The vertical axis of a dispensing machine hangs on a carriage that runs along a level beam. Your plate joins the two.

Datum: the beam's middle height and the carriage's middle, seen from the front. Behind the plate are two 8 mm wide risers, 40 above and 40 below. Each has M4 through holes 24 either side, with threads in the carriage behind, and a 4 mm dowel in its middle that stands 4.5 proud. A fixed cover between the risers lies 2 behind their front faces.

In front, the vertical axis has a flat back, 84 wide, which starts 121 below. Its four M4 through holes are at 61 and 16 below, 28 to the right and 33 to the left. A cap under its foot reaches 12 backwards, right below the plate. A motor box projects backwards from 49.5 above.

The whole head weighs 7 kg, at most 80 ahead of the plate, and is driven sideways with 70 N. 200 a year.

Strength is no issue here: 70 N at 80 mm is 5.6 N m, which puts 70 N on the upper riser's two screws. What counts is that the vertical axis sits square and comes back to its place after service.

- A flat plate of 6061-T6, 12 mm thick, is milled to 84 x 169.5. It is as wide as the axis it carries, starts 0.5 mm above its foot and ends 0.5 mm below the motor box. Level with the foot it would have no gap to the cap, and as dowels fix the axis's height, an edge slightly low would keep the cap from seating.
- Two 4.02 mm dowel holes in the back, 80 mm apart, square it to the risers. They are 5.5 deep, so the dowels do not bottom.
- The four riser screws come from the front. Their heads lie in 4.4 mm counterbores, because the axis covers them.
- The four M4 threads for the axis go right through the 12 mm.
- Two 4 x 12 mm dowels place the axis on the plate: M4 screws in 4.5 mm holes alone let it shift 0.25 mm either way and tilt, so it would not come back square after service. The dowels are pressed from the front into 3.98 mm through holes, 33 mm to the left, at 101 below and 29 above, and stand 4.5 mm proud.
- The axis's designer is asked for two seats in its back: a 4.02 mm hole for the lower dowel and an upright slot, 4.04 x 6 mm, for the upper, both 5.5 mm deep.
- The back stays flat, so the cover keeps its 2 mm.

CAD program (CadQuery, mm):

```python
"""Carriage plate. From the brief's datum x runs right, y up and z to the front.

z = 0 lies 39 behind the plate's back.
"""

import cadquery as cq

CLEAR = {3: 3.4, 4: 4.5, 5: 5.5, 6: 6.6, 8: 9}
HEAD_D, HEAD_DEPTH = {3: 6.2, 4: 7.8, 5: 9.5}, {3: 3.3, 4: 4.4, 5: 5.4}  # counterbores for ISO 4762
DOWEL_FIT, DOWEL_PROUD = (3.98, 4.02), 4.5  # a 4 mm dowel is tight in one piece, and stands so far into the other, where it slides
RISER_TOP = 39
SLIDES = {"X": dict(riser=40, bolts=(-24, 24))}
BEAM_Z = 465
CARRIAGE_T, CARRIAGE_LENGTH = 12, 169.5
CAP_GAP = 0.5  # from the axis's foot, where its cap seats, up to the plate
Z_FOOT = 344
Z_HALF = 42
Z_MOUNT_X = (60, 105)
Z_MOUNT_Y = (-28, 33)
Z_DOWEL_X = (20, 150)  # up from the axis's foot, in line with its left screws


def pair(half):
    return (-half, half)


def riser_screws(axis):
    return [(x, y) for x in SLIDES[axis]["bolts"] for y in pair(SLIDES[axis]["riser"])]


def riser_dowels(axis):
    return [(0, y) for y in pair(SLIDES[axis]["riser"])]


low, top = Z_FOOT - BEAM_Z, RISER_TOP + CARRIAGE_T
back = cq.Workplane("XY", origin=(0, 0, RISER_TOP))
front = cq.Workplane("XY", origin=(0, 0, top))

result = (
    cq.Workplane("XY", origin=(0, low + CAP_GAP, RISER_TOP))
    .box(2 * Z_HALF, CARRIAGE_LENGTH, CARRIAGE_T, centered=(True, False, False))
    .copyWorkplane(front)
    .pushPoints(riser_screws("X"))
    .cboreHole(CLEAR[4], HEAD_D[4], HEAD_DEPTH[4])
    .copyWorkplane(back)
    .pushPoints(riser_dowels("X"))
    .circle(DOWEL_FIT[1] / 2)
    .cutBlind(DOWEL_PROUD + 1)
    .copyWorkplane(front)
    .pushPoints([(-y, low + x) for x in Z_MOUNT_X for y in Z_MOUNT_Y])
    .hole(4)
    .copyWorkplane(front)
    .pushPoints([(-Z_MOUNT_Y[1], low + x) for x in Z_DOWEL_X])
    .hole(DOWEL_FIT[0])  # for the dowels that place the axis
)
```
